- Backbone of a 110 g quadcopter; it carries all the rest. 20,000 a year.
- Datum: craft centre, x left, y rearward, mm.
- Motors hang below at (±30.76, ±30.76): three M1.4 screws on a 6.6 circle, one pointing outward. A pin must reach each shaft from above.
- Flush M2 screws, 90° heads of 3.9: (±18.03, 0), (0, ±18.03), (±27.3, 0), (0, 33).
- Canopy: 1.7 screws from below at (±9.6, -36.3), 1.4 pegs at (±7.4, -24.1).
- Camera dampers, 4 mm necks: (±13.4, -56.4), (±3.7, -38.6). Camera swings within |x| < 10 ahead of y = -44.
- Battery loops: feet 8.6 x 4, long side across, at (0, -3.2), (0, 25.8). Optional 16 mm strap at x = ±9.
- A 5 x 2.2 plug passes at (0, -31.8).
- Battery plug: 10.2 x 10 body, epoxied under the tail from y = 42 to 52. Plugging and unplugging: 30 N along y.
- Load: 5 N upward at any motor. Damp air.
- The shop can't cut carbon fibre.

The motor faces must stay in one plane in damp air, which speaks for flat sheet over a nylon moulding. With carbon ruled out I use 2 mm phenolic laminate, routed and drilled in one set-up. It will crack sooner than carbon in a hard crash.

Each arm is a 4.2 mm strip along the diagonal. Its root lies 24.7 mm from the motor, so 5 N gives 5 x 24.7 / 2.8 = 44 MPa, against about 100 for the laminate. A 2.9 mm brace from each motor pad to the spine closes a triangle and lowers that further.

The front ends in two horns that carry the forward dampers and leave the camera free between them. The tail ends at y = 50.6 and so backs 8.6 mm of the battery plug. Over the 8.2 mm flat of the plug's back that is 70 mm² of epoxy, which 30 N shears at 0.43 MPa, where epoxy on nylon holds a few. The countersinks are 0.85 mm deep, which leaves 1.15 mm of straight hole. A 2.2 mm hole behind each shaft lets the pin through. The plug gets an 11.4 x 6 mm window, and the outline's corners are rounded, mostly to 1 mm.

The model, in build123d:

```python
"""Main plate."""

from functools import cache
from math import cos, radians, sin, sqrt
from build123d import *

MOTOR_DIAGONAL = 87
MOTOR_XY = MOTOR_DIAGONAL / 2 / sqrt(2)
PLATE_T = 2
ROTORS = {"front left": (1, -1, -1, 9), "rear left": (1, 1, 1, -18), "rear right": (-1, 1, -1, 74), "front right": (-1, -1, 1, 61)}
MOTORS = [(sx * MOTOR_XY, sy * MOTOR_XY) for sx, sy, _, _ in ROTORS.values()]
OUTWARD = [-45, 45, 135, 225]  # direction of each arm
M2_CLEAR = 2.2
SINK_D = 3.9
MOTOR_SCREW_CLEAR = 1.5
TAPPER_CLEAR = 1.9
STACK_PITCH = 25.5  # the standard 25.5 x 25.5 M2 board pattern, turned by 45 degrees
STACK_R = STACK_PITCH / sqrt(2)
STACK = [(STACK_R, 0), (0, STACK_R), (-STACK_R, 0), (0, -STACK_R)]
WING_SCREW_X, TAIL_SCREW_Y = 27.3, 33
PLATE_SCREWS = [(WING_SCREW_X, 0), (-WING_SCREW_X, 0), (0, TAIL_SCREW_Y)]
TAIL_Y, SPINE_HALF, WING_X = 50.6, 7.8, 30
CANOPY_HALF = 12.4
SPINE = [(5.8, TAIL_Y), (SPINE_HALF, 48.2), (SPINE_HALF, 18.9), (13.3, 13.3), (13.3, -13.3), (10.4, -16.4), (10.4, -23.5), (CANOPY_HALF, -25.6), (CANOPY_HALF, -40),
         (20.8, -37), (16.7, -59.4), (10.2, -59.4), (10.2, -53.6), (13.8, -52.2), (14.7, -46), (12.4, -43.5)]
WING_EDGE = [(13, 11.3), (20, 5.9), (WING_X, 3.4)]
ARM_W, BRACE_W, BRACE_ANGLE, BRACE_L, PAD_R = 4.2, 2.9, 30, 27.6, 5.2
PLATE_CORNER_R = 1
MOTOR_PCD, SHAFT_RELIEF_D = 6.6, 2.2  # 11xx motor face: three M1.4 on a 6.6 circle
STRAP_X, STRAP_SLOT = 9, (17.4, 2.8)
CABLE_WINDOW_Y, CABLE_WINDOW = -30.6, (11.4, 6)
MOTOR_SCREWS = [(x + MOTOR_PCD / 2 * cos(radians(a + k)), y + MOTOR_PCD / 2 * sin(radians(a + k))) for (x, y), a in zip(MOTORS, OUTWARD) for k in (0, 120, 240)]
POST_X = 9.6
POST_Y = -36.3
USB_SCREW_X = 7.4
PEG_Y = -24.1
DAMPER_NECK = 4
DAMPERS = [(13.4, -56.4), (-13.4, -56.4), (3.7, -38.6), (-3.7, -38.6)]
LOOP_Y = (-3.2, 25.8)
BUTTON_NECK = (8.6, 4)


def both_sides(half):
    """A closed outline from its half on +x."""
    return [*half, *((-p[0], *p[1:]) for p in reversed(half))]


@cache
def make_plate():
    with BuildPart() as plate:
        with BuildSketch() as plan:
            Polygon(*both_sides(SPINE), align=None)
            with BuildLine():
                edge = ThreePointArc(*WING_EDGE)
                back = mirror(edge, Plane.XZ)
                Line(edge @ 1, back @ 1)
                Polyline(edge @ 0, (0, WING_EDGE[0][1]), (0, -WING_EDGE[0][1]), back @ 0)
            mirror(make_face(), Plane.YZ)
            for angle in (45, -45):
                Rectangle(MOTOR_DIAGONAL, ARM_W, rotation=angle)
            for (x, y), angle in zip(MOTORS, OUTWARD):
                slope, length = (-BRACE_ANGLE, BRACE_L) if y > 0 else (BRACE_ANGLE, BRACE_L - 5)
                with Locations(Location((x, y), slope if x > 0 else 180 - slope)):
                    Rectangle(length, BRACE_W, align=(Align.MAX, Align.CENTER))
                with Locations((x, y)):
                    RegularPolygon(PAD_R, 6, rotation=angle)
            fillet([v for v in plan.vertices() if abs(abs(v.X) - CANOPY_HALF) < 0.1 and -42 < v.Y < -35], 2 * PLATE_CORNER_R)
            fillet(sharp_corners(plan.sketch_local), PLATE_CORNER_R)
            with Locations((STRAP_X, 0), (-STRAP_X, 0)):
                SlotOverall(*STRAP_SLOT, rotation=90, mode=Mode.SUBTRACT)
            with Locations(*((0, y) for y in LOOP_Y)):
                SlotOverall(*BUTTON_NECK, mode=Mode.SUBTRACT)
            with Locations((0, CABLE_WINDOW_Y)):
                RectangleRounded(*CABLE_WINDOW, 1.5, mode=Mode.SUBTRACT)
        extrude(amount=PLATE_T)
        with Locations(Plane.XY.offset(PLATE_T)):
            for diameter, places in PLATE_HOLES.items():
                with Locations(*places):
                    Hole(diameter / 2)
            with Locations(*STACK, *PLATE_SCREWS):
                CounterSinkHole(M2_CLEAR / 2, SINK_D / 2, counter_sink_angle=90)
    return plate.part


PLATE_HOLES = {MOTOR_SCREW_CLEAR: MOTOR_SCREWS, TAPPER_CLEAR: [(side * x, y) for x, y in ((POST_X, POST_Y), (USB_SCREW_X, PEG_Y)) for side in (1, -1)],
               SHAFT_RELIEF_D: MOTORS, DAMPER_NECK: DAMPERS}


def sharp_corners(sketch):
    """The vertices at which two edges meet at an angle."""
    found = []
    for vertex in sketch.vertices():
        at = Vector(vertex)
        ways = [e % t for e in sketch.edges() for t in (0, 1) if (e @ t - at).length < 1e-4]
        if ways[0].cross(ways[1]).length > 0.05:
            found.append(vertex)
    return found


result = make_plate()
```
